Forearm of a 6 kg robot, 1,200 a year. Datum: wrist axis, crosswise; x runs forward.
- Rear: steel shaft face at x -437, four M6 threads on 60 mm at 45°, 30 mm register 4 deep, 5 mm dowel at 30 mm radius. An 8.5 mm wire bundle comes through its middle.
- Front: wrist 76 mm wide, sweeping a 98 mm radius. Left, a bearing sleeve with 66 mm pilot and ten M3 on 73 mm; right, a 65 mm bearing 7 wide, a 65 mm seal 5 wide, and a retainer with four M3 on 72.5.
- Two 60 mm square motors lie crosswise, 102 and 95 mm long. They drive belts outside the left cheek from x -156 and the right from x -255, on plates with M4 at ±40 by ±24.
- Belt covers: ten M4 a side, x -28 to -300, 39.5 up and down.
- Zeroing: a 4 mm key in a notch at the top of the neck's rim; a 4 mm pin through the right cheek, 36.25 mm from the axis, 45° up and forward, its hole plugged in use.
- Inside, a clip on an M5 screw at x -308 holds the wire bundle.

Neck load 150 N m bending, 74 twisting. It may weigh 4 kg at most, or the elbow drive is overloaded. Abrasive dust.

Weight rules out iron, and a closed room for two motors rules out a die without cores. So it is A356, cast in a gravity die with sand cores for the room and the fork.

The body is 100 mm wide and 94 high. The longer motor measures 102, so its tail looks out through a window in the far side; four windows also support the core. The fork is 79 mm wide, 1.5 clear of the wrist on each side, and its root at x -108 clears the 98 mm sweep. The wall behind it is 14 mm, which lets metal feed the far cheek's root. Both cheek bores go right through and are cut in line from the left.

At the neck four flutes make room for the M6 heads and leave a cross with a 22 mm wire hole. Where the seats of those heads thin it, it still has about 25,000 mm³ of section modulus: 150,000 / 25,000 = 6 MPa. A straight key reaches those screws through 8 mm holes from the fork, four in the wall behind it and four in the rear wall. Rubber plugs must then close all eight, or dust gets in to the motors. A 3 mm spigot and the dowel locate the shaft.

The part in build123d (millimetres):

```python
"""Forearm."""

import math
from functools import cache
from typing import NamedTuple
from build123d import *

ELBOW_OFFSET = 155
FOREARM = 640
DRAFT, DIE_DRAFT = 1.5, 2.5
PLAY, TIGHT, LEAD = 0.03, 0.02, 0.5  # off the shaft of a pilot; interference of a bearing seat; lead-in chamfer
CUT = Mode.SUBTRACT
METRIC = {3: (0.5, 3.4, 5.5, 2.5, 6), 4: (0.7, 4.5, 7, 3, 7.5), 5: (0.8, 5.5, 8.5, 4, 9.5), 6: (1, 6.6, 10, 5, 11), 8: (1.25, 9, 13, 6, 15),
          10: (1.5, 11, 16, 8, 18), 12: (1.75, 13.5, 18, 10, 20), 16: (2, 18, 24, 14, 32)}


def on_x(x=0, y=0, z=0, way=1):
    return Plane((x, y, z), (0, 1, 0), (way, 0, 0))


def on_y(y=0, x=0, z=0, way=1):
    return Plane((x, y, z), (1, 0, 0), (0, way, 0))


def on_z(z=0, x=0, y=0, way=1):
    return Plane((x, y, z), (1, 0, 0), (0, 0, way))


def polar(radius, angle):
    return radius * math.cos(math.radians(angle)), radius * math.sin(math.radians(angle))


def circle_of(count, across, start=0):
    return [polar(across / 2, start + 360 * k / count) for k in range(count)]


def corners(u, v):
    return [(u, v), (-u, v), (-u, -v), (u, -v)]


def oblong(u0, u1, v0, v1, radius=0):
    return [(u0, v0, radius), (u1, v0, radius), (u1, v1, radius), (u0, v1, radius)]


def square(half, radius=0):
    return oblong(-half, half, -half, half, radius)


def disc(u, v, radius):
    return oblong(u - radius, u + radius, v - radius, v + radius, radius)


def bends(points):
    """Each corner (u, v) or (u, v, radius) of an outline as its start, middle, end and centre."""
    out = []
    for before, corner, after in zip(points[-1:] + points[:-1], points, points[1:] + points[:1]):
        at, radius = Vector(*corner[:2]), sum(corner[2:])
        a, b = (Vector(*before[:2]) - at).normalized(), (Vector(*after[:2]) - at).normalized()
        if not radius:
            out.append((at, at, at, None))
            continue
        half, way = math.radians(a.get_angle(b)) / 2, (a + b).normalized()
        centre = at + way * (radius / math.sin(half))
        out.append((at + a * (radius / math.tan(half)), centre - way * radius, at + b * (radius / math.tan(half)), centre))
    return out


def sketch(points, plane=Plane.XY):
    """A closed outline of lines and corner radii."""
    turns, edges = bends(points), []
    for (start, middle, end, centre), following in zip(turns, turns[1:] + turns[:1]):
        if centre is not None:
            edges.append(Edge.make_three_point_arc(start, middle, end))
        if (following[0] - end).length > 1e-6:
            edges.append(Edge.make_line(end, following[0]))
    face = Face(Wire(edges))
    return plane * (face if face.normal_at().Z > 0 else -face)


def chamfered(steps):
    """A half section of corners (diameter, height) or (diameter, height, chamfer), with the chamfers worked in."""
    out = []
    for before, corner, after in zip(steps[-1:] + steps[:-1], steps, steps[1:] + steps[:1]):
        for other in (before, after) if corner[2:] else (corner,):
            share = corner[2] / math.hypot((other[0] - corner[0]) / 2, other[1] - corner[1]) if corner[2:] else 0
            out.append((corner[0] + (other[0] - corner[0]) * share, corner[1] + (other[1] - corner[1]) * share))
    return out


def turned(steps, plane=Plane.XY, mode=Mode.ADD, radii=False):
    """Revolves a half section about the plane's normal. A corner's third number is a chamfer, or with radii a radius."""
    points = [(d / 2, *rest) for d, *rest in (steps if radii else chamfered(steps))]
    revolve(sketch(points, Plane(plane.origin, plane.x_dir, -plane.y_dir)), Axis(plane.origin, plane.z_dir), mode=mode)


def prism(points, plane, start, end, mode=Mode.ADD, taper=0):
    extrude(sketch(points, plane.offset(start)), end - start, taper=taper, mode=mode)


def drafted(points, plane, back, ahead, mode=Mode.ADD):
    """An outline on the parting plane, drawn out to both sides with draft."""
    for amount in (back, ahead):
        extrude(sketch(points, plane), amount, taper=DRAFT, mode=mode)


def seat(*steps):
    """The half section of a stepped bore below its face, from (diameter, depth) pairs, with a lead-in."""
    points = [(0, 0), (steps[0][0] + 2 * LEAD, 0), (steps[0][0], -LEAD)]
    for (d, depth), inner in zip(steps, [*steps[1:], (0,)]):
        points += [(d, -depth), (inner[0], -depth)]
    return points


class Holes(NamedTuple):
    """Plain holes that go down from a plane."""
    plane: Plane
    spots: list
    d: float
    depth: float
    through: bool = False
    point: float = 140


class Bolts(NamedTuple):
    """A screwed joint. The plane is the tapped face and looks toward the heads, which bear grip above it, sunk by sink; wall: tapped through so much;
    spare: the pitches by which a blind hole is tapped past its screw."""
    plane: Plane
    spots: list
    size: int
    length: float
    grip: float
    sink: float = 0
    wall: float = 0
    spare: float = 2

    @property
    def pitch(self):
        return METRIC[self.size][0]

    @property
    def thread(self):
        return self.wall or self.length - self.grip + self.spare * self.pitch

    @property
    def drilled(self):
        return self.thread + self.spare * self.pitch

    def on(self, frame):
        return self._replace(plane=Plane(Location(frame) * self.plane.location))

    def places(self, frame=Location()):
        return [frame * self.plane.location * Pos(u, v, self.grip) for u, v in self.spots]

    def threads(self):
        point = lambda *p: [round(c, 3) for c in self.plane.from_local_coords(p)]
        return [{"male": False, "d": self.size, "pitch": self.pitch, "from": point(u, v, 0), "to": point(u, v, -self.thread)} for u, v in self.spots]


def pattern(steps, plane, spots, mode=CUT):
    """One revolved feature at each spot of a plane."""
    with BuildPart(mode=Mode.PRIVATE) as feature:
        turned(steps)
    add([plane.location * Pos(u, v) * feature.part for u, v in spots], mode=mode)


def point_of(d, angle=140):
    return d / 2 / math.tan(math.radians(angle / 2))


def drill(*sets):
    for h in sets:
        pattern([(0, 0), (h.d, 0), (h.d, -h.depth), (0, -h.depth - (0 if h.through else point_of(h.d, h.point)))], h.plane, h.spots)


def tap(*sets):
    for b in sets:
        core = b.size - b.pitch
        floor = [(0, -b.wall)] if b.wall else [(core, -b.thread), (core, -b.drilled), (0, -b.drilled - point_of(core))]
        pattern([(0, 0), (b.size, 0), (b.size, -b.thread), *floor], b.plane, b.spots)


def clear(*sets):
    for b in sets:
        hole, bore = METRIC[b.size][1], METRIC[b.size][4]
        top = [(bore, b.grip), (bore, b.grip + b.sink)] if b.sink else []
        pattern([(0, 0), (hole, 0), (hole, b.grip), *top, (0, b.grip + b.sink)], b.plane, b.spots)


ZERO_KEY = 4
NOSE = 200
NOSE_FACE = on_x(NOSE, 0, ELBOW_OFFSET)
ROLL_END = 203
NECK_BOLTS = Bolts(on_x(ROLL_END), circle_of(4, 60, 45), 6, 20, 10)
NECK_PIN = [(0, 30)]
FORE_HALF, FORE_HIGH, FORE_BACK, FORK_HALF, FORK_ROOT, SIDE_WALL, NECK_WAY = 50, 46, -300, 39.5, -108, 8, 22
FORK_WALL = 14  # behind the fork; in the die it feeds the right cheek's root from the riser on the left one
NECK_ROOT = ROLL_END - FOREARM
NECK = [(0, NECK_ROOT - 8), (92, NECK_ROOT - 3), (92, NECK_ROOT + 11, 2), (82, NECK_ROOT + 12, 2), (89, -310), (0, -300)]
FLUTE = [(14, 14, 5), (60, 12), (60, 60), (12, 60)]
SIDES = {1: on_y(FORE_HALF), -1: on_y(-FORE_HALF, way=-1)}
NECK_NOTCHES, NOTCH_DEEP = [oblong(NECK_ROOT + 10, NECK_ROOT + 21, v, v + 45, 5.2) for v in (10.5, -55.5)], 34.5  # seats of the neck bolts
DRIVER_WAYS = [Holes(on_x(x), NECK_BOLTS.spots, 8, 18, True) for x in (FORK_ROOT + 2, FORE_BACK - 28)]  # a straight key reaches the neck bolts from the fork
J4_ZERO = ((NOSE_FACE, 48, 62, 4), (on_x(NECK_ROOT, way=-1), -50, -41, 6))  # face, span and depth of a notch for the zeroing key
GASKET = 1
LID_SEAT = 4.5
LID_SPOTS = [(-28 - 68 * k, v) for v in (39.5, -39.5) for k in range(5)]
LID_BOLTS = Bolts(on_z(), LID_SPOTS, 4, 12, GASKET + LID_SEAT)
MOTOR_AT = {1: -156, -1: -255}  # belts S3M-402 and S3M-600
MOTOR_PLATE_THICK = 4
MOTOR_PLATE_BOLTS = Bolts(on_z(), corners(40, 24), 4, 12, MOTOR_PLATE_THICK)
WINDOWS = {1: ((-189, -123), (-325, -212)), -1: ((-288, -222), (-202, -128))}


def motor_face(side):
    return on_y(side * FORE_HALF, MOTOR_AT[side], way=side)


WRIST_HALF = 38
TRUNNION_SEAL = (55, 65, 5)
CHEEK_BEARING = FORK_HALF + TRUNNION_SEAL[2]
CHEEK_BOSS, BOSS_FACE = 80, on_y(-CHEEK_BEARING - 7, way=-1)
CHEEK_FACES, CHEEK_SEATS = {1: SIDES[1], -1: BOSS_FACE}, {1: ((66, 13),), -1: ((65 - TIGHT, 14),)}  # both go right through, to be bored in line from the left
SLEEVE_BOLTS = Bolts(SIDES[1], [spot for k, spot in enumerate(circle_of(12, 73)) if k not in (5, 7)], 3, 10, 3)  # none under the belt's spans
RETAINER_BOLTS = Bolts(BOSS_FACE, circle_of(4, 72.5), 3, 8, 2)
J5_ZERO = [Holes(plane, [polar(36.25, 45)], ZERO_KEY, deep, through) for plane, deep, through in ((BOSS_FACE, 14, True), (on_y(-WRIST_HALF, way=-1), 8, False))]


class Clip(NamedTuple):
    """A lined cable clip: its screw stands on the plane's origin, and the bundle runs along the plane's X."""
    plane: Plane
    bore: float
    wall: float = 0

    @property
    def bolt(self):
        return Bolts(self.plane, [(0, 0)], 5, 8, 2, wall=self.wall)

    @property
    def eye(self):
        return self.plane.location * Pos(0, self.bore / 2 + 8, self.bore / 2 + 2)


TWIG = 8.5
POST_CLIP = Clip(Plane((-308, -7, -9), (-1, 0, 0), (0, 1, 0)), TWIG)


def ridge(at, normal, pull=(0, 1, 0), reach=400, slope=DRAFT):
    """Trims what lies beyond a face that runs along the pull, so that it falls away to both sides of the parting."""
    fall = reach * math.tan(math.radians(slope))
    prism([(-reach, -fall), (0, 0), (reach, -fall), (reach, 60), (-reach, 60)], Plane(at, pull, Vector(pull).cross(Vector(normal))), -reach, reach, CUT)


def face_off(plane, outline, high=15):
    prism(outline, plane, 0, high, CUT)


def zero_notch(notch):
    plane, start, end, deep = notch
    prism(oblong(-ZERO_KEY / 2, ZERO_KEY / 2, start, end, ZERO_KEY / 2), plane, -deep, 0, CUT)


def stadium(radius):
    return oblong(FORE_BACK - radius, radius, -radius, radius, radius)


@cache
def forearm_skin():
    with BuildPart() as skin:
        turned(NECK, on_x(), radii=True)
        with BuildPart(mode=CUT):
            for turn in range(0, 360, 90):
                prism(FLUTE, on_x().rotated((turn, 0, 0)), NECK_ROOT, FORE_BACK)
            ridge((NECK_ROOT + 13, 0, 0), (-1, 0, 0), reach=80, slope=-DRAFT)
        drafted(stadium(FORE_HIGH + 1), Plane.XZ, -FORE_HALF - 2, FORE_HALF + 2)
        prism(disc(0, 0, CHEEK_BOSS / 2 + 2), BOSS_FACE, 0, 2, taper=DIE_DRAFT)
    return skin.part


@cache
def forearm_prints():
    with BuildPart() as prints:
        turned([(0, NECK_ROOT - 45), (NECK_WAY, NECK_ROOT - 42), (NECK_WAY, -330), (0, -330)], on_x())
        for side, spans in WINDOWS.items():
            for span in spans:
                prism(oblong(*span, -32, 32, 20 if span[1] - span[0] > 70 else 6), SIDES[side], -12, 22, taper=DRAFT)
    with BuildPart() as fork:
        drafted(oblong(FORK_ROOT - 4, 75, -75, 75, 10), Plane.XZ, -FORK_HALF, FORK_HALF)
        prism(oblong(FORK_ROOT, 120, -FORK_HALF - 1, FORK_HALF + 1, 12), Plane.XY, -80, 80, Mode.INTERSECT)
        ridge((FORK_ROOT, 0, 0), (-1, 0, 0), reach=100)
    return prints.part, fork.part


@cache
def forearm_room():
    inside, high = FORE_HALF - SIDE_WALL, FORE_HIGH - 5
    with BuildPart() as room:
        prism(stadium(high), Plane.XZ, -inside, inside)
        fillet(room.edges().filter_by(Plane.XZ), 14)
        face_off(on_x(FORK_ROOT - FORK_WALL), square(60), 200)
        turned([(0, -45), (14, -45), (12, 0, 1), (0, 0)], POST_CLIP.plane, CUT, radii=True)
        add(forearm_prints()[0])
    return room.part


def plate_of(outline, cuts, thick, plane=Plane.XY, mode=Mode.ADD):
    extrude(sketch(outline, plane) - [sketch(cut, plane) for cut in cuts], thick, mode=mode)


root = on_x(NECK_ROOT, way=-1)
with BuildPart() as forearm:
    add(forearm_skin())
    add([forearm_room(), forearm_prints()[1]], mode=CUT)
    turned([(30 - PLAY, 0), (110, 0), (110, 12), (0, 12), (0, 3), (30 - PLAY, 3)], root, CUT)
    face_off(BOSS_FACE, square(CHEEK_BOSS))
    for side, plane in SIDES.items():
        plate_of(oblong(-360, 60, -60, 60), [disc(0, 0, CHEEK_BOSS / 2)] * (side < 0), 15, plane, CUT)
        turned(seat(*CHEEK_SEATS[side]), CHEEK_FACES[side], CUT)
        tap(LID_BOLTS.on(plane), MOTOR_PLATE_BOLTS.on(motor_face(side)))
        for notch in NECK_NOTCHES:
            prism(notch, plane, -NOTCH_DEEP, 0, CUT)
    clear(NECK_BOLTS.on(on_z(0, -FOREARM)))
    drill(Holes(root, [(0, -NECK_PIN[0][1])], 5, 9), J5_ZERO[0], *DRIVER_WAYS)
    zero_notch(J4_ZERO[1])
    tap(SLEEVE_BOLTS, RETAINER_BOLTS, POST_CLIP.bolt)

result = forearm.part
```
